A clear camera dome hangs under a boat and must never be the first thing to touch. We want a guard ahead of it.

Measure down from the hull's flat bottom, and aft from the guard's own middle. The dome's lowest point is at 150 mm and its lens at 120 mm, 135 mm aft. Two thrusters further back reach 170 mm; ashore the boat should stand level on them and on the guard. The guard may hide no more than 5° of the lens's horizon.

The hull offers four M5 threads on 48 mm across by 90 mm along. The screws are 12 mm long with 10 mm washers, 1 mm thick, and need 6 mm of thread. The next fitting's flange begins 79 mm aft.

Driftwood strikes from ahead with 150 N at 166 mm down. The guard also scrapes over sand and stones, in fresh and salt water. 50 a year.

Five degrees at 135 mm allow a width of 11.8 mm, so the guard has to be a thin fin, edge-on to the lens. At lens height mine is 9.5 mm thick and hides 4°.

It is 170 mm tall, to stand level with the thrusters. The section grows from 8 × 40 mm at the foot to 13 × 84 mm at the flange, as the bending does. Near the flange the blow gives 150 × 159 = 23.9 N m, or about 4.5 MPa in the hollow ellipse, which is little for nylon.

The bottom 14 mm is solid, because that is where stones wear it. Above, the flanks are 2.3 to 2.4 mm thick and the inside floods. A 4 mm cross hole just above the shoe drains it. That hole alone would not flood it: the hull shuts the top, and about 41 cm³ of air would stay above the drain. So a second 4 mm cross hole at mid-chord, 10 mm below the hull, lets the air out afloat and back in ashore. Only some 4 cm³ stays above it. The blow hardly bends the flanks there.

The flange is 68 × 112 mm and 7 mm thick, recessed to 4 mm under the washers so the screws keep their thread. Each front screw pulls about 24.9 / 0.101 / 2 = 123 N.

I have it sintered in PA12. The powder leaves by the open top and the drain.

The model, in CadQuery:

```python
"""Skid. A hollow fin with a solid shoe: it meets driftwood and the ground before the dome does.

z is measured up from the foot; the hull's bottom is at z = 170.
"""

import cadquery as cq

BOTTOM_Z = 170
STRUT_BOLTS = (48, 90)
STRUT_WALL = 2.2
STRUT_FLANGE_T = 4
SKID_TIP, SKID_ROOT, SKID_SHOE = (8, 40), (13, 84), 14  # thickness and chord
STEM_FLANGE = (68, 112)
STEM_FLANGE_T = 7
DRAIN_D = 4
VENT_DROP = 10  # from the hull's bottom to the vent's axis, just clear of the flange
CLEAR = {2.2: 2.4, 2.5: 2.7, 2.9: 3.2, 3: 3.4, 4: 4.5, 5: 5.5}
WASHER = {4: (4.3, 9, 0.8), 5: (5.3, 10, 1), 6: (6.4, 12, 1.6)}


def fin(z0, tip, z1, root):
    """A straight loft between two ellipses, each given by thickness and chord."""
    return (
        cq.Workplane("XY", origin=(0, 0, z0))
        .ellipse(tip[1] / 2, tip[0] / 2, rotation_angle=90)
        .workplane(offset=z1 - z0)
        .ellipse(root[1] / 2, root[0] / 2, rotation_angle=90)
        .loft(ruled=True)
    )


def hull_flange(top):
    """The flange by which the skid hangs under the hull."""
    return (
        cq.Workplane("XY", origin=(0, 0, top - STEM_FLANGE_T))
        .rect(*STEM_FLANGE)
        .extrude(STEM_FLANGE_T)
        .edges("|Z")
        .fillet(12)
        .faces("<Z")
        .workplane()
        .rarray(*STRUT_BOLTS, 2, 2)
        .cboreHole(CLEAR[5], WASHER[5][1] + 1, STEM_FLANGE_T - STRUT_FLANGE_T)
    )


def inside(thickness, chord):
    return thickness - 2 * STRUT_WALL, chord - 10


root = BOTTOM_Z - STEM_FLANGE_T
skid = fin(0, SKID_TIP, root, SKID_ROOT).faces("<Z").edges().chamfer(0.6)
skid = skid.union(hull_flange(BOTTOM_Z))
skid = skid.cut(fin(SKID_SHOE, inside(*SKID_TIP), BOTTOM_Z, inside(*SKID_ROOT)))

# drain and vent
drains = (
    cq.Workplane("YZ")
    .pushPoints([(0, SKID_SHOE + DRAIN_D / 4), (0, BOTTOM_Z - VENT_DROP)])
    .circle(DRAIN_D / 2)
    .extrude(SKID_ROOT[0], both=True)
)

result = skid.cut(drains)
```
